A spraying drone of up to 33 kg lands on two skids. This leg ties the front of one skid to the frame.

- Datum: where the leg's axis meets the skid's.
- Lower joint: a sleeve of 25.2 mm bore for 25 mm round stock, in two halves that are screwed together and bonded round the leg. It holds the leg from 21 to 54 mm from the datum. Its axis runs 109.5 mm inboard, 83 mm back and 184 mm up.
- Upper joint: a socket of 25.3 mm bore, 50 mm long, bonded to the leg. Its centre lies 109.5 mm inboard, 105.6 mm behind and 234.1 mm above the datum. Its axis leans back 24.3° from upright, with no sideways lean. An M4 bolt crosses its middle, square to the axis and in the fore-and-aft plane.
- Load: 420 N upward at the datum in a hard landing, without lasting bend.
- Wet fields and crop chemicals.
- 6,000 a year, half for each side.

The two joints' axes meet at one point, so a round tube with a single bend of 28.5° joins them. The bend lies in one plane, and the same leg fits left and right.

I take 25 × 1.5 mm tube in 6061. It is bent in temper T4 over a mandrel and then aged to T6, because hard tube could crack. Annealed tube won't do, as ageing alone does not harden it. The bend's radius is 75 mm, three diameters. It ends 11 mm short of the socket, which therefore grips straight tube.

The worst place is the socket's lower edge. There the load bends the tube with 420 × 0.138 = 58 N·m. Over 614 mm³ that is 94 MPa, and about 98 MPa with the twist, against a yield of about 240 MPa.

A 4.5 mm hole, 25 mm from the top end, takes the cross bolt. Paint keeps off chemicals. The top 50 mm and the lowest 33 mm are masked, because the adhesive needs bare metal there.

The model, in CadQuery:

```python
"""Front leg. Its origin is the corner of the bend, where the two joints' axes meet, and not the datum at the skid; x points outboard, z up the socket's axis."""

import math

import cadquery as cq

CLEAR = {2.5: 2.9, 3: 3.4, 4: 4.5, 5: 5.5}  # clearance holes
SKID_X = 252
SKID_Z = 20
SKID_WALL = 1.5
LEG_D, LEG_BEND, LEG_TOP = 25, 75, 80
LEG_KNEE, LEG_FOOT_Y = (142.5, 95, 204), 178
SOCKET_L = 50
TEE_SEAT = 21

SOCKET_MID = LEG_TOP - SOCKET_L / 2


def bent_tube(top, foot, diameter, wall, radius):
    """A tube down the z axis from top, bent at the origin towards foot, an (x, z) point."""
    length = math.hypot(*foot)
    turn = math.atan2(foot[0], -foot[1])
    tangent = radius * math.tan(turn / 2)
    bend_end = (foot[0] * tangent / length, foot[1] * tangent / length)
    path = (
        cq.Workplane("XZ")
        .moveTo(0, top)
        .lineTo(0, tangent)
        .tangentArcPoint(bend_end, relative=False)
        .lineTo(*foot)
    )
    return (
        cq.Workplane("XY", origin=(0, 0, top))
        .circle(diameter / 2)
        .circle(diameter / 2 - wall)
        .sweep(path)
    )


def front_leg_foot():
    """The leg's lower end in x and z, short of the skid's axis by the tee's seat."""
    x = SKID_X - LEG_KNEE[0]
    z = -math.hypot(LEG_KNEE[1] - LEG_FOOT_Y, LEG_KNEE[2] - SKID_Z)
    scale = 1 - TEE_SEAT / math.hypot(x, z)
    return x * scale, z * scale


leg = bent_tube(LEG_TOP, front_leg_foot(), LEG_D, SKID_WALL, LEG_BEND)
socket_hole = (
    cq.Workplane("XZ", origin=(0, 0, SOCKET_MID))
    .circle(CLEAR[4] / 2)
    .extrude(LEG_D, both=True)
)

result = leg.cut(socket_hole)
```
